Please design the pinion that drives the slewing axis of a large robot arm. It sits on a servo motor that stands shaft down: shaft 35 mm, 69 long from its shoulder, with a 10 × 8 × 50 key that starts 2 from the shoulder and stands 3 proud, and an M10 thread in the end.

All heights are from that shoulder. The mating wheel has 81 teeth of module 3, 20° pressure angle, and lies from 139 to 163; the centres are 151.5 apart. A 55 × 80 × 13 ball bearing must support the pinion from 87 to 100. Its outer ring slides in the casting. The pinion goes in from the motor's side, through a way 90 wide above the bearing and 77 below it. A floor of the casting closes the room at 165.

Peak motor torque is 90 N m, at up to 3,100 rpm, in grease. We need 300 a year.

The centre distance less the wheel's 121.5 leaves a pitch radius of 30, so 20 teeth. They are 28 wide and cover the wheel. At 90 N m the tooth force is 3 kN.

The teeth begin 66 mm beyond the shaft's end, so the pinion is a 163 long sleeve that carries the bearing beside them. The 52 shank lets the bearing slide up to a ground 55 journal, where it butts on a 60 collar. Between collar and teeth, a 25 long neck of 52 lies just under the tooth root of 52.5, so the hob runs out freely.

The 35 bore ends at a shoulder, so the keyway is slotted and ends in a turned groove for the chips; 4.5 mm of wall remains there. One long M10 screw holds the pinion on the shaft. Its head is sunk 12 deep, because only 2 mm is free beyond the teeth.

It is turned and hobbed from 16MnCr5 and case-hardened, then bore and journal are ground.

The model, in build123d:

```python
"""Base pinion. z = 0 is the end that butts on the shaft's shoulder; z runs away from the motor, so down in the arm."""

import math
from typing import NamedTuple
from build123d import *

UP = (0, 0, 1)
PLAY = 0.04  # added to the keyway's width, and half of it to the bore
TIGHT = 0.02  # half of it is added to the bearing's journal, as interference


def around(count, start=0):
    return tuple(start + 360 * k / count for k in range(count))


def polar(radius, angle, centre=(0, 0)):
    return centre[0] + radius * math.cos(math.radians(angle)), centre[1] + radius * math.sin(math.radians(angle))


class Motor(NamedTuple):
    """A servo motor with brake and encoder. The flange face is z = 0, the shaft points to +z, the sockets to +x."""
    name: str
    frame: float
    length: float
    cap: float  # across the encoder cap
    cap_length: float
    pilot: float
    circle: float
    screw: int
    flange: float
    shaft: float
    shaft_length: float
    shoulder: float
    key: tuple  # width, height, length, depth in the shaft
    end_screw: int
    sockets: tuple  # distance from the flange, diameter, reach from the axis, length after the elbow
    kg: float
    rated: float  # N m
    peak: float


LARGE = Motor("AC servo motor 180 frame, 400 V 5.5 kW 35 N m, 4000 rpm at most, 24 V 90 N m brake, absolute encoder", 180, 262, 112, 46, 114.3, 200, 12, 20,
              35, 79, 10, (10, 8, 50, 5), 10, ((228, 44, 138, 0), (285, 26, 92, 0)), 30, 35, 90)
KEY_START = 2


class Teeth(NamedTuple):
    module: float
    count: int
    width: float

    @property
    def pitch_r(self):
        return self.module * self.count / 2

    @property
    def tip_r(self):
        return self.pitch_r + self.module


PINION_1 = Teeth(3, 20, 28)
BACKLASH = 0.05  # of the module, each gear
PINION_1_L = 163
PINION_1_SHANK = 52
PINION_1_BORE_L = 69
PINION_1_COLLAR, HOB_RUN_OUT = (60, 10), 25  # the shoulder for its bearing, and the neck between that and its teeth
KEYWAY = {5: 2.3, 6: 2.8, 10: 3.3}  # DIN 6885: depth in the hub, by width
PINION_BEARING = (55, 80, 13)


def facing(at, up, along=None):
    """The plane through a point that looks toward up."""
    return Plane(at, x_dir=along or ((0, 1, 0) if abs(Vector(up).X) > 0.9 else (1, 0, 0)), z_dir=up)


def outline(plane, points):
    """A polygon; a third number rounds that corner, or chamfers it if negative."""
    with BuildSketch(plane) as sketch:
        with BuildLine():
            Polyline(*[p[:2] for p in points], close=True)
        make_face()
        for p in points:
            if len(p) > 2:
                corner = sketch.vertices().sort_by_distance((p[0], p[1], 0))[0]
                fillet(corner, p[2]) if p[2] > 0 else chamfer(corner, -p[2])
    return sketch.sketch


def oblong(plane, at, length, width, radius=None, angle=0):
    """A rectangle with round corners; without a radius, a slot."""
    with BuildSketch(plane) as sketch:
        with Locations(at):
            if radius is None:
                SlotOverall(max(length, width), min(length, width), rotation=angle + 90 * (width > length))
            elif radius:
                RectangleRounded(length, width, radius, rotation=angle)
            else:
                Rectangle(length, width, rotation=angle)
    return sketch.sketch


def disc(plane, diameter, at=(0, 0)):
    with BuildSketch(plane) as sketch:
        with Locations(at):
            Circle(diameter / 2)
    return sketch.sketch


def prism(sketch, way, length, edge=0, mode=Mode.ADD):
    """Extrudes a sketch, and rounds the edges at both ends."""
    with BuildPart() as feature:
        extrude(sketch, amount=length, dir=way)
        if edge:
            ends = feature.faces().filter_by(Plane(origin=(0, 0, 0), z_dir=way))
            fillet([e for f in ends for e in f.edges()], edge)
    add(feature.part, mode=mode)


def barrel(at, way, diameter, length, edge=0, mode=Mode.ADD):
    prism(disc(facing(at, way), diameter), way, length, edge, mode)


def turned(profile, plane=Plane.XY, mode=Mode.ADD):
    """Revolves (radius, height) points about the plane's normal."""
    section = Plane(plane.origin, x_dir=plane.x_dir, z_dir=-plane.y_dir)
    revolve(outline(section, profile), axis=Axis(plane.origin, plane.z_dir), mode=mode)


def toothed(teeth, z):
    """Cuts involute teeth from height z upward. A tooth points along +x."""
    pressure = math.radians(20)
    base, root = teeth.pitch_r * math.cos(pressure), teeth.pitch_r - 1.25 * teeth.module
    at_base = (math.pi / 2 + BACKLASH) / teeth.count - math.tan(pressure) + pressure

    def half(radius):
        roll = math.acos(min(base / radius, 1))
        return math.degrees(at_base + math.tan(roll) - roll)

    start, out = max(base, root), teeth.tip_r + 0.5
    radii = [start + (out - start) * f for f in (0, 0.1, 0.3, 0.6, 1)]
    with BuildSketch(mode=Mode.PRIVATE) as gap:
        with BuildLine():
            for s in (1, -1):
                Spline(*[polar(r, s * half(r)) for r in radii])
                if base > root:
                    Line(polar(root, s * half(base)), polar(base, s * half(base)))
            for r in (root, out):
                ThreePointArc(*[polar(r, s * half(r)) for s in (-1, 0, 1)])
        make_face()
    with BuildPart(mode=Mode.PRIVATE) as space:
        extrude(gap.sketch, amount=teeth.width + 0.2, dir=UP)
    add([Pos(0, 0, z - 0.1) * Rot(0, 0, a) * space.part for a in around(teeth.count, 180 / teeth.count)], mode=Mode.SUBTRACT)


def keyway_top(bore, key):
    return bore / 2 + KEYWAY[key[0]]


def keyway(bore, key, length):
    """The keyway of a hub, toward +x, from z = 0 upward."""
    top = keyway_top(bore, key)
    prism(oblong(Plane.XY, (top / 2, 0), top, key[0] + PLAY, 0), UP, length, mode=Mode.SUBTRACT)


PINION_1_KEYWAY, PINION_1_HEAD = KEY_START + LARGE.key[2] + 0.5, PINION_1_L - 12
PINION_1_TEETH, PINION_1_JOURNAL = PINION_1_L - PINION_1.width, (PINION_BEARING[0] + TIGHT / 2) / 2
PINION_1_NECK = PINION_1_TEETH - HOB_RUN_OUT
PINION_1_SHOULDER = PINION_1_NECK - PINION_1_COLLAR[1]
PINION_1_PROFILE = [
    ((LARGE.shaft + PLAY / 2) / 2, 0, -1), (PINION_1_SHANK / 2, 0, -1), (PINION_1_SHANK / 2, PINION_1_SHOULDER - PINION_BEARING[2] - 5), (PINION_1_JOURNAL, PINION_1_SHOULDER - PINION_BEARING[2] - 1),
    (PINION_1_JOURNAL, PINION_1_SHOULDER), (PINION_1_COLLAR[0] / 2, PINION_1_SHOULDER), (PINION_1_COLLAR[0] / 2, PINION_1_NECK), (PINION_1_SHANK / 2, PINION_1_NECK), (PINION_1_SHANK / 2, PINION_1_TEETH),
    (PINION_1.tip_r, PINION_1_TEETH), (PINION_1.tip_r, PINION_1_L), (9, PINION_1_L, -0.5), (9, PINION_1_HEAD),
    (5.5, PINION_1_HEAD), (5.5, PINION_1_BORE_L + 3), ((LARGE.shaft + PLAY / 2) / 2, PINION_1_BORE_L + 3)]
CHIP_GROOVE = (keyway_top(LARGE.shaft, LARGE.key) + 0.7, PINION_1_KEYWAY, PINION_1_KEYWAY + 5)  # where the slotting tool runs out

radius, low, high = CHIP_GROOVE
with BuildPart() as pinion:
    turned(PINION_1_PROFILE)
    barrel((0, 0, low), UP, 2 * radius, high - low, mode=Mode.SUBTRACT)
    keyway(LARGE.shaft, LARGE.key, high)
    toothed(PINION_1, PINION_1_L - PINION_1.width)

result = pinion.part
```
